- Packs a drone battery's stack of pouch cells in its aluminium shell, so that it can't knock about in flight or in the post.
- Datum: the stack's centre. It measures 76 x 222 mm in plan and is 172 mm high.
- Long sides: 5.2 mm between cells and shell, with room for two pieces side by side on each.
- Short ends: 5.35 mm, over a face of the shell 29.6 mm wide, its edges rounded by 3.3 mm; one piece on each.
- The shell slides down over the stack after the pieces are in place.
- Cells weigh 4.7 kg together and swell a little with age.
- One shape for all six places: 120,000 a year.

Cells swell and shells vary, so the packing has to give. I use closed-cell foam with an adhesive face, cut on a steel-rule die. It sticks to the cells and stays put while the shell slides over. But the pads stand over 2 mm proud of the gaps, and the shell's lower edge would catch them. So a strip of thin, smooth film is hung over each pad from above first, and drawn out through the shell's open top afterwards.

The gaps are close enough for one thickness. At 7.5 mm the pad is squeezed by 31 % along the sides and 29 % at the ends, which keeps it pressing while leaving room for swelling.

The short ends set the width: 28 mm fits the 29.6 mm face. The outer 2.5 mm on each side lies over the rounded edges, where the squeeze falls to 13 % at the least, so the pad still presses there. The long sides set the length: two pads of 106 mm cover 212 of 222 mm. At the ends the same pad stands upright. Its corners are rounded by 4 mm.

The part in FreeCAD (millimetres):

```python
"""Cell pad. Packs the stack of cells in the shell, squeezed by 30 %.

Drawn flat and unsqueezed. The origin is the centre of its adhesive face, not the stack's centre; z points from the cells to the shell.
"""

import FreeCAD as App
import Part
from FreeCAD import Vector

CELL_PAD = (106, 28, 7.5)

length, width, height = CELL_PAD
pad = Part.makeBox(length, width, height, Vector(-length / 2, -width / 2, 0))
upright = [e for e in pad.Edges if abs(e.Vertexes[0].Z - e.Vertexes[1].Z) > height / 2]
pad = pad.makeFillet(4, upright)

result = pad
Part.show(result)
```
